- Job: clad the square steel post of a test rig below its torso. One piece covers the front and an equal piece the back.
- Datum: the post's centre line and the cabinet floor.
- Post: 200 × 200 mm, with M4 threads in front and back at 81 mm each side of the centre, at heights 71, 315 and 559.
- Floor plate: its top is at 12 mm, and its weld to the post must stay clear.
- Torso: its front and back faces hang down to 593 mm, but at the sides it begins at 646 mm toward the arm and at 649 mm on the other side. No gap over 4 mm may show between.
- Joining strip: 50 mm wide, welded to the middle of the post's side toward the arm, with its underside at 647.5 mm.
- The two pieces meet at the middle of the post's sides and must not bind there.
- Handled with bare hands, and wiped clean.
- Up to 20 a year, with no money for special tools.

With 20 a year and no tooling, this is a folded sheet: 1.5 mm steel, laser-cut and bent twice into a channel. It lies flat on the post, which backs it up, so the sheet can be thin.

The channel is 206 mm wide outside, which leaves 1.5 mm beside the post. Its sides stop 0.5 mm short of the middle, so two panels meet with a 1 mm gap on a true 200 mm post. But a cold-formed tube of this size may be 1.6 mm under (EN 10219-2), and then the sides clash by 0.6 mm. Measure the post from front to back before the sheets are cut, and take half of what it lacks off each side. The shape is symmetrical, so the same panel fits front and back.

The face ends at 592 mm, 1 mm under the torso's. The sides run 54 mm higher, to 646. That is level with the torso on the arm's side, and leaves a 3 mm slit on the other. It is also only 1.5 mm under the joining strip, which must therefore be welded to the post from above, with no bead beneath. The lower edge is at 20 mm, 8 mm above the floor plate and its weld.

Six 5 mm holes give the M4 screws some play. Edges are brushed for bare hands, and powder coating wipes clean.

The part in CadQuery (millimetres):

```python
"""Column panel, drawn lying on its face: x runs across from the post's centre line, y up from the cabinet floor, and z from the outside toward the post."""

import cadquery as cq

TORSO_LEFT, TORSO_COLUMN = -272, -66
TORSO_BOTTOM, TORSO_SEAM = 646, 592
COLUMN_SCREWS, SCREW_INSET = (559, 315, 71), 22
POST_X, POST_SIDE = (TORSO_LEFT + TORSO_COLUMN) / 2, 200
FLOOR_PLATE_THICK = 12

SCREW_LINES = (TORSO_LEFT + SCREW_INSET, TORSO_COLUMN - SCREW_INSET)

t, low = 1.5, FLOOR_PLATE_THICK + 8
half, deep = (TORSO_COLUMN - TORSO_LEFT) / 2 - 2 * t, POST_SIDE / 2 - t - 0.5
tall = TORSO_BOTTOM - low  # the sides run on up to the torso
centered = (True, False, False)

# folded channel, bent to an inside radius of one sheet thickness
inside = (
    cq.Workplane("XY", origin=(0, low - 1, t))
    .box(2 * (half + t), tall + 2, deep + 2 * t, centered=centered)
    .edges("|Y and <Z")
    .fillet(t)
)
sheet = (
    cq.Workplane("XY", origin=(0, low, 0))
    .box(2 * (half + 2 * t), tall, deep + 2 * t, centered=centered)
    .edges("|Y and <Z")
    .fillet(2 * t)
    .cut(inside)
)

# the face and its bends stop at the seam
above_seam = cq.Workplane("XY", origin=(0, TORSO_SEAM, -1)).box(
    2 * (half + 3 * t), TORSO_BOTTOM - TORSO_SEAM + 1, 3 * t + 1, centered=centered
)

screw_holes = (
    cq.Workplane("XY")
    .pushPoints([(x - POST_X, z) for x in SCREW_LINES for z in COLUMN_SCREWS])
    .circle(5 / 2)
    .extrude(t)
)

result = sheet.cut(above_seam).cut(screw_holes)
```
